Each axle of a field robot has a removable tower that carries the deck and the dampers' upper ends. This part is the tower's seat on the chassis.

Positions are from the axle line (x, along the robot) and the centreline (y), in mm.

- Two steel chassis rails, 30 wide, centred at y = ±120, with level tops.
- A bulkhead face at x = 86; on one axle, a floor sheet starts at x = 180, and on the other, the bumper's arms lie on the rails from x = 180.
- The tower's foot is 12 thick, with 11 mm holes at x = 108 and 165, y = ±75. Its M10 × 25 screws go in from above, by one person.
- When both wheels hit a bump, the foot pulls up with 13 kN at each screw near the bulkhead and 3 kN at each of the others.
- Outdoors, painted with the chassis. Four a year.

The screws stand between the rails, 30 mm inside their inner faces, so the seat works as a short beam across them. Each side carries 16 kN, which gives 480 N m. Through a row of screw holes, a 12 mm plate 94 mm long has 74 mm of metal left and sees 270 MPa. S355 bears that; S235 would yield, and so would a 10 mm plate even in S355. That is the mean, though, and 13 of the 16 kN pull near the bulkhead. If that half of the plate took them alone, with 390 N m on 37 mm of metal, its surface would reach 440 MPa and yield a little on the first such bump, but the half gives way only at 470 N m.

Four M10 threads are tapped right through the plate, so nobody has to hold nuts from below. The 12 mm thickness gives them more than one diameter of engagement.

The plate is laser-cut, 94 × 260 mm with 5 mm corners. It fills the length from the bulkhead to the floor sheet, or to the bumper's arms. Across, it stops 5 mm short of the rails' outer faces, which leaves a ledge for a fillet weld. A second weld runs along each rail's inner edge, from below, so that the pull doesn't have to reach the outer one. The threads are cut after welding, so that heat doesn't pull them out of place.

CAD program (build123d, mm):

```python
"""Tower pad."""

import math
from typing import NamedTuple
from build123d import *

BULKHEAD_X, BULKHEAD_T = 80, 6  # inner faces from the axle
RAIL_Y = 120
RAIL_W = 30
CHASSIS_HALF = RAIL_Y + RAIL_W / 2
PAD_T = 12
FOOT_X = (BULKHEAD_X + BULKHEAD_T, 180)
FOOT_SCREWS = [(x, y) for x in (108, 165) for y in (-75, 75)]
COARSE = {3: 0.5, 4: 0.7, 5: 0.8, 6: 1, 8: 1.25, 10: 1.5, 12: 1.75}
Z = Vector(0, 0, 1)


def frame(origin, z=Z, x=None, y=None):
    """A place by its origin, its z axis and one other axis."""
    if y is not None:
        x = Vector(y).cross(Vector(z))
    return Plane(origin=origin, x_dir=x, z_dir=z).location


def rounding(before, corner, after):
    """Where the arc at a corner starts, passes and ends; a sharp corner is one point."""
    at = Vector(corner[:2])
    if len(corner) == 2:
        return [at]
    a, b = [(Vector(p[:2]) - at).normalized() for p in (before, after)]
    half = math.radians(a.get_angle(b)) / 2
    reach, rise = corner[2] / math.tan(half), corner[2] / math.sin(half) - corner[2]
    return [at + a * reach, at + (a + b).normalized() * rise, at + b * reach]


def outline(corners, plane=Plane.XY):
    """A sketch from corners (x, y), or (x, y, radius) where they are rounded."""
    if sum(a[0] * b[1] - b[0] * a[1] for a, b in zip(corners, [*corners[1:], corners[0]])) < 0:
        corners = corners[::-1]
    turns = [rounding(corners[k - 2], corners[k - 1], corner) for k, corner in enumerate(corners)]
    with BuildSketch(plane) as sketch:
        with BuildLine():
            for k, turn in enumerate(turns):
                Line(turns[k - 1][-1], turn[0])
                if len(turn) > 1:
                    ThreePointArc(*turn)
        make_face()
    return sketch.sketch


def oblong(x0, x1, y0, y1, radius):
    return [(x0, y0, radius), (x1, y0, radius), (x1, y1, radius), (x0, y1, radius)]


def spin(section, mode=Mode.ADD):
    """Turns a section of (radius, z) corners about z."""
    revolve(outline(section, Plane.XZ), Axis.Z, mode=mode)


class Bore(NamedTuple):
    """A drilled hole. kind: drill, flat (a counterbore), ream or tap; depth: of the full diameter, or of the thread."""
    at: tuple
    along: Vector
    d: float
    depth: float
    kind: str = "drill"
    blind: bool = False
    fine: float = 0

    @property
    def pitch(self):
        return self.fine or COARSE[self.d]

    @property
    def pilot(self):
        """Diameter and depth of the drill that goes first."""
        if self.kind == "drill":
            return self.d, self.depth
        if self.kind == "ream":
            return round(self.d - 0.5, 1), self.depth + 0.5
        return round(self.d - self.pitch + 0.01, 1), self.depth + 2.5 * self.pitch


def drill(bores):
    """Cuts the holes; a blind one has its pilot hole and the drill's point under it."""
    cutters = []
    for bore in bores:
        section = [(0, 0), (bore.d / 2, 0), (bore.d / 2, bore.depth), (0, bore.depth)]
        if bore.blind:
            d, deep = bore.pilot
            section[3:] = [*([(d / 2, bore.depth), (d / 2, deep)] if d < bore.d else []), (0, deep + 0.3 * d)]
        with BuildPart() as cutter:
            spin(section)
        cutters.append(frame(bore.at, bore.along) * cutter.part)
    if cutters:
        add(cutters, mode=Mode.SUBTRACT)


PAD_BORES = [Bore((*p, PAD_T), -Z, 10, PAD_T, "tap") for p in FOOT_SCREWS]

with BuildPart() as pad:
    extrude(outline(oblong(*FOOT_X, 5 - CHASSIS_HALF, CHASSIS_HALF - 5, 5)), PAD_T)
    drill(PAD_BORES)

result = pad.part
```
